Design the toothed wheel that drives a rubber track on a small climbing robot. All z values are from the middle of the belt, with minus towards the gearbox.

The belt is a T5 timing belt, 240 mm long, on two equal wheels 52.5 mm apart. Its toothed part is 20 mm wide. Over it lies a tread 24 mm wide, whose inside runs 22.06 mm from the axis. This wheel must stop the belt from drifting towards the gearbox.

Torque comes from a square plug, 7.15 mm at z = -11.5, which narrows by 0.6 degrees a side and ends at z = -1.5. A fixed 3 mm steel pin runs through plug and wheel. The gearbox wall lies at z = -13, a boss on it 14.2 mm across ends at z = -11.7, and a pin support 7.4 mm across ends at z = 8.5.

Expect 0.6 N m at 44 rpm, 1.0 N m at peak, 37 N from the ground, and water. Quantity: 100,000 a year.

The tooth count follows from the belt: 240 mm less two runs of 52.5 mm leaves 135 mm, or 27 teeth of 5 mm. The wheel turns on a steel pin in the wet, so I mould it in acetal, which slides well and takes up little water.

It is 23 mm wide. On the gearbox side a flange starts 0.15 mm beyond the belt's teeth. Its radius of 21.86 mm stays 0.2 mm below the tread.

A solid wheel would sink and warp, so a 2 mm web in the middle joins rim and hub. Six ribs of 1.3 mm stiffen the driven side, where the torque enters.

The socket has the plug's own size and taper, but that alone doesn't seat the two without play. At 0.6 degrees a side, the 0.2 mm that the wheel can move before it meets the pin support takes up only 0.004 mm of size, and mouldings scatter by more. So the socket's core is first cut slightly large, then ground down after the first mouldings until the wheel goes home with a light push; a trace of play does no harm. It is 0.5 mm deeper than the plug, so that the taper meets before the end does.

The pin's bore is 3.1 mm at the web and opens outward with the draft. The outer hub ends at z = 8.3, 0.2 mm short of the pin support.

The model, in CadQuery:

```python
"""Drive wheel."""

import math
import cadquery as cq

WALL, RIB = 2, 1.3
DRAFT, RIB_DRAFT = 1, 0.6
COVE, THIN_COVE = WALL / 2, 0.75  # inside radii: between walls, between thin walls
GAP = 0.2  # between mouldings that fit into each other
BELT_W = 24
BELT_PITCH = 5
WHEEL_TEETH = 27
BELT_TOOTH_H = 1.2
TOOTHED_W = 20
PITCH_R = WHEEL_TEETH * BELT_PITCH / math.tau
WHEEL_R, WHEEL_W = PITCH_R - 0.43, 23
RIM_R, FLANGE_R, FLANGE_Z, FLANGE_LAND = WHEEL_R - 4.2, WHEEL_R + 0.8, TOOTHED_W / 2 + 0.15, 1
BAY_W = BELT_W + 2
PIN_D = 3
PIN_BOSS_Z = 21.5
JOURNAL_D = 10.2
SQUARE = 7
SQUARE_END = 13
IDLER_HUB_D = 7.6


def polar(r, angle):
    return r * math.cos(math.radians(angle)), r * math.sin(math.radians(angle))


def lean_in(height, angle):
    return abs(height) * math.tan(math.radians(angle))


def drafted(points, z0, z1, lean):
    """A prism on a counterclockwise polygon from z0 to z1; it narrows on the way by the draft angle."""
    by = lean_in(z1 - z0, lean)
    root = [cq.Vector(x, y, z0) for x, y in points]
    tip = []
    for a, b, c in zip(points[-1:] + points[:-1], points, points[1:] + points[:1]):
        m, n = [cq.Vector(p[1] - q[1], q[0] - p[0], 0).normalized() for p, q in ((a, b), (b, c))]
        tip.append(cq.Vector(b[0], b[1], z1) + (m + n) * (by / (1 + m.dot(n))))
    outlines = [root, tip]
    for i in range(len(points)):
        outlines.append([root[i - 1], root[i], tip[i], tip[i - 1]])
    faces = [cq.Face.makeFromWires(cq.Wire.makePolygon(o, close=True)) for o in outlines]
    return cq.Workplane(obj=cq.Solid.makeSolid(cq.Shell.makeShell(faces)))


def spun(*profile):
    """Revolves a profile of (r, z) points about Z."""
    return cq.Workplane("XZ").polyline(profile).close().revolve(360, (0, 0, 0), (0, 1, 0))


def axle_hole(z0, z1, lead=0.15):
    """A drafted bore that runs on a pin, closest at z1, with a lead-in at its mouth z0."""
    r = PIN_D / 2 + 0.05
    mouth = r + lean_in(z1 - z0, RIB_DRAFT)
    step = math.copysign(lead, z1 - z0)
    return spun((0, z0), (mouth + lead, z0), (mouth, z0 + step), (r, z1), (0, z1))


low, half = WHEEL_R - BELT_TOOTH_H - 0.25, WHEEL_W / 2
hub_end = PIN_BOSS_Z - BAY_W / 2 - GAP

# Toothed rim with a flange towards the gearbox, with the middle of the belt at z = 0 and a gap on +Y
corners = [
    polar(r, 90 + (k + d) * 360 / WHEEL_TEETH)
    for k in range(WHEEL_TEETH)
    for r, d in ((WHEEL_R, -0.31), (low, -0.22), (low, 0.22), (WHEEL_R, 0.31))
]
rim = drafted(corners, -FLANGE_Z, half, RIB_DRAFT)
flange = spun(
    (0, -FLANGE_Z),
    (WHEEL_R + 0.2, -FLANGE_Z),
    (FLANGE_R, FLANGE_LAND - half),
    (FLANGE_R, -half),
    (0, -half),
)

# Pockets between the ribs, on the gearbox side of the web
sectors = (
    cq.Sketch()
    .circle(RIM_R)
    .circle(JOURNAL_D / 2 + 1, mode="s")
    .rect(2 * WHEEL_R, RIB, 0, mode="s")
    .rect(2 * WHEEL_R, RIB, 60, mode="s")
    .rect(2 * WHEEL_R, RIB, 120, mode="s")
    .vertices()
    .fillet(COVE)
)
pockets = (
    cq.Workplane("XY", origin=(0, 0, -half))
    .placeSketch(sectors)
    .extrude(half - WALL / 2, taper=DRAFT)
    .faces(">Z")
    .edges()
    .fillet(THIN_COVE)
)

# Round pocket on the other side, with the hub standing in it
room = (
    spun(
        (0, half),
        (RIM_R, half),
        (RIM_R - lean_in(half - WALL / 2, DRAFT), WALL / 2),
        (IDLER_HUB_D / 2, WALL / 2),
        (IDLER_HUB_D / 2 - lean_in(hub_end - WALL / 2, DRAFT), hub_end),
        (0, hub_end),
    )
    .faces("<Z")
    .edges()
    .fillet(COVE)
)

# Square socket for the shaft
socket = (
    cq.Workplane("XY", origin=(0, 0, -half))
    .placeSketch(cq.Sketch().rect(SQUARE + 0.15, SQUARE + 0.15).vertices().fillet(0.6))
    .extrude(SQUARE_END - BAY_W / 2 - WALL / 2 + half, taper=RIB_DRAFT)
)

result = (
    rim.union(flange)
    .cut(pockets)
    .cut(room)
    .cut(axle_hole(hub_end, 0))
    .cut(axle_hole(-half, 0))
    .cut(socket)
)
```
